- Locks two push-in tube cartridges, one above the other, into a resin block. A fitter must be able to lift it out to change them.
- Heights are from the lower cartridge's axis; the upper axis is at +19 mm.
- Each cartridge has a groove 1.3 mm wide with a 13 mm root. The shoulder behind it is 14.9 mm across.
- The block has a slot from its top at +32.5 mm down to −5.5 mm, crossing both grooves. It is 2.1 × 16.3 mm at the top and 1.4 × 15.6 mm at the floor. In front of it, each cartridge's bore is 15.6 mm across.
- A flat cover closes the slot and must lie flush on the block.
- In the 10 bar test, air pushes each cartridge out over its 15 mm seal: 177 mm² × 1.0 MPa = 177 N.
- Wash water reaches the slot.
- 40,000 a year.

One pin can hold both cartridges if a leg runs down each side and lies in both grooves. A bent wire does this without any machining.

The wire is 1.2 mm thick, which enters the 1.3 mm groove and the slot's 1.4 mm floor. The legs are 13 mm apart inside, equal to the groove's root, so they overlap the cartridge's shoulder by 0.95 mm on each side. To leave, a cartridge would have to shear the wire in four places: 177 N / (4 × 1.13 mm²) = 39 MPa. Bending loads the wire more. Along a leg's middle line, the shoulder ends 2.3 mm above and below the cartridge's axis, and the bore's wall begins at 3.3 mm. That is a lever of 1.0 mm: 177 N / 4 × 1.0 mm / 0.17 mm³ = 260 MPa. Soft 304 yields at about 210 MPa, so the wire must be hard-drawn, which yields far higher.

The legs reach the slot's floor, 5.5 mm below the lower axis, and so pass the lower shoulder, which overlaps them only down to 3.6 mm. The crown ends 0.3 mm below the block's top. The cover therefore lies flat, yet the pin can't work its way out.

The bends have a 2 mm radius on the centre line, more than one wire thickness inside. Hard-drawn stainless steel 304 needs no plating, which bending could crack.

CAD program (CadQuery, mm):

```python
"""Main U pin.

z = 0 is at the legs' ends, 5.5 below the lower cartridge's axis. MAIN_Z and PAD_Z are heights above the block's underside.
"""

import cadquery as cq

MAIN = (10, 15, 15, 6.2, 21)
MAIN_Z = (12.3, 31.3)
CLIP_WIRE = 1.2
CLIP_BITE = 1
CLIP_TAIL = 5.5
PAD_Z = 44.8


def clip_reach(cartridge):
    """From a cartridge's axis to the middle of a U-pin's leg."""
    return cartridge[1] / 2 - CLIP_BITE + CLIP_WIRE / 2


CLIP_R, CLIP_SUNK = 2, 0.9
MAIN_CLIP_L = PAD_Z - CLIP_SUNK - MAIN_Z[0] + CLIP_TAIL
cartridge = MAIN
length = MAIN_CLIP_L

reach = clip_reach(cartridge)
path = (
    cq.Workplane("YZ")
    .moveTo(-reach, 0)
    .lineTo(-reach, length - CLIP_R)
    .tangentArcPoint((CLIP_R, CLIP_R), relative=True)
    .lineTo(reach - CLIP_R, length)
    .tangentArcPoint((CLIP_R, -CLIP_R), relative=True)
    .lineTo(reach, 0)
)
pin = cq.Workplane("XY").center(0, -reach).circle(CLIP_WIRE / 2).sweep(path)

result = pin
```
